Beside a treadmill's belt the user needs a firm strip to stand on while getting on and off. One goes on each side and hides the gap between walking board and frame.

Measure outward from the board's edge, and up from its top face. The belt's edge is 30 mm inward. The frame tube begins 35 mm outward and ends at 55, with its top 1 mm below the board's face. Five 4.2 mm tapping screws, 220 mm apart and 13 mm inside the board's edge, hold board and strip together; their heads are 8 mm across and 3.5 high, and shoes mustn't catch on them. Hood and end cap leave 915 mm of length.

A heavy step is 1,620 N on about 200 mm of shoe. Sweat, dust and a little silicone oil reach it. 40,000 a year.

One constant section over 914 mm calls for an extrusion, and rigid PVC is cheap and isn't harmed by sweat or oil. It is cut to length and drilled with five 4.5 mm holes.

The section has two parts. Over the board lies a channel 15 mm wide, whose 2.5 mm floor takes the screws. It is 4.5 mm deep, so the heads lie 1 mm below the top. It stops 6 mm short of the belt.

Outside it runs a tread 64 mm wide, 7 mm above the board. Two legs stand on the frame tube and a lip hooks over the tube's outer edge. Between channel and inner leg the tread spans 42 mm: 1,620 x 42 / 8 = 8,500 N mm, over 208 mm3, gives 41 MPa. Rigid PVC yields at about 50, so the margin is small and needs a test.

The outer edge needs the second leg. The lip hangs beside the tube and carries nothing, so with the inner leg alone the tread would overhang by 17 mm, and the same step landing there would give 1,620 x 17 / 2 = 13,800 N mm, or 66 MPa, which is above yield. The second leg, 2.5 mm thick, stands on the tube from 49 to 51.5 mm outward, just inside the tube's rounded corner. That leaves 6 mm of overhang and 23 MPa. Five ribs, 0.6 mm high, give grip.

The part in OpenSCAD (millimetres):

```openscad
// Side rail.

$fn = 96;
eps = 0.01;

DECK_Y = 245;
DECK_H = 40;
DECK_W = 20;
DECK_IN = DECK_Y - DECK_W / 2;
DECK_OUT = DECK_Y + DECK_W / 2;
BOARD_TOP = 21;
RUNGS = [for (i = [0:4]) 339 + 220 * i];
SCREW_Y = 187;
STRIP_TOP = 28;
STRIP_IN = 176;
STRIP_T = 2.5;
STRIP_L = 914;
STRIP_Z = (RUNGS[0] + RUNGS[len(RUNGS) - 1]) / 2;

// The side rail's section (height above the frame tube's middle, distance from the belt's middle):
// a screw channel on the board, a tread, two legs and a lip.
// The board's top face is at height 21, and its edge at distance 200.
module strip_section() {
    t = STRIP_T;
    top = STRIP_TOP;
    low = BOARD_TOP;
    tube = DECK_H / 2;
    riser = SCREW_Y + 6.5;
    ribs = [
        for (y = [248:-11:201], p = [[0, 2], [0.6, 1.4], [0.6, -1.4], [0, -2]])
            [top + p[0], y + p[1]]
    ];

    polygon(concat(
        [
            [low, STRIP_IN], [low, riser + t], [top - t, riser + t],
            [top - t, DECK_IN + 3], [tube, DECK_IN + 3],
            [tube, DECK_IN + 3 + t], [top - t, DECK_IN + 3 + t],
            // the outer leg
            [top - t, DECK_OUT - 6], [tube, DECK_OUT - 6],
            [tube, DECK_OUT - 6 + t], [top - t, DECK_OUT - 6 + t],
            [top - t, DECK_OUT + 0.2], [tube - 1, DECK_OUT + 0.2],
            [tube - 1, DECK_OUT + t], [top - 1, DECK_OUT + t], [top, DECK_OUT + t - 1]
        ],
        ribs,
        [
            [top, riser], [low + t, riser], [low + t, STRIP_IN + t],
            [top, STRIP_IN + t], [top, STRIP_IN]
        ]
    ));
}

STRIP_HOLES = [for (z = RUNGS) [SCREW_Y, z - STRIP_Z]];
start = -STRIP_L / 2;
end = STRIP_L / 2;

module holes() {
    for (p = STRIP_HOLES)
        translate([BOARD_TOP + STRIP_T - 5, p[0], p[1]])
            rotate([0, 90, 0])
                cylinder(h = 5 + eps, d = 4.5);
}

difference() {
    translate([0, 0, start])
        linear_extrude(height = end - start)
            strip_section();
    holes();
}
```
